Roller cages can creep along a linear guide over many strokes. This part closes the end of the guide's centre bar and catches them; one goes on each end, 8,000 a year in all.

Measured from the middle of the bar's end face, level with the rollers:
- The bar is 24 mm wide and reaches 4.5 mm down and 6.5 mm up.
- It has M3 threads at ±6 mm. The screw heads are 1.65 mm high.
- Each cage's bar is centred at ±12.5 mm and reaches in to ±10 mm.
- A thin strip of the cage, from ±12.1 mm outward, must pass freely.
- The moving table's floor lies 5 mm down.
- In front, a moving plate comes within 3.5 mm of the end face.
- At the rear, a fixed shoulder bears on the end face, ±3 mm wide and from 5 mm up.

The part only stops a drifting cage; it is never the travel stop. Greased, room air.

A flat plate is enough, since it only has to stop a light cage. It is blanked from 0.8 mm stainless strip and tumbled; 8,000 pieces a year justify the die. With a 1.65 mm screw head it stands 2.45 mm off the bar, about 1 mm clear of the moving plate.

The width of 23.6 mm stays just inside the bar's sides. It overlaps each cage bar by 1.8 mm, while the cage's thin strip passes outside it with 0.3 mm to spare. At 8.4 mm high it stays 0.8 mm above the table's floor and, at the rear, 0.8 mm below the shoulder.

Two 3.4 mm holes take the M3 screws and stop the plate from turning. The plate is symmetrical, so it fits either end and either way round. Its corners have a 0.8 mm radius.

The model, in CadQuery:

```python
"""Guide stopper."""

import cadquery as cq

SEAT_W = 24
GUIDE_W = SEAT_W - 0.03
GUIDE_STOPPER_YS = (-6, 6)
STOPPER_T, STOPPER_H, STOPPER_R, STOPPER_INSET, STOPPER_HOLE = 0.8, 8.4, 0.8, 0.2, 3.4


def stopper(x0, x1, holes):
    return (
        cq.Workplane("XY")
        .center((x0 + x1) / 2, 0)
        .rect(x1 - x0, STOPPER_H)
        .extrude(STOPPER_T)
        .edges("|Z")
        .fillet(STOPPER_R)
        .cut(
            cq.Workplane("XY")
            .pushPoints([(x, 0) for x in holes])
            .circle(STOPPER_HOLE / 2)
            .extrude(STOPPER_T)
        )
    )


GUIDE_STOPPER = (STOPPER_INSET - GUIDE_W / 2, GUIDE_W / 2 - STOPPER_INSET, GUIDE_STOPPER_YS)

result = stopper(*GUIDE_STOPPER)
```
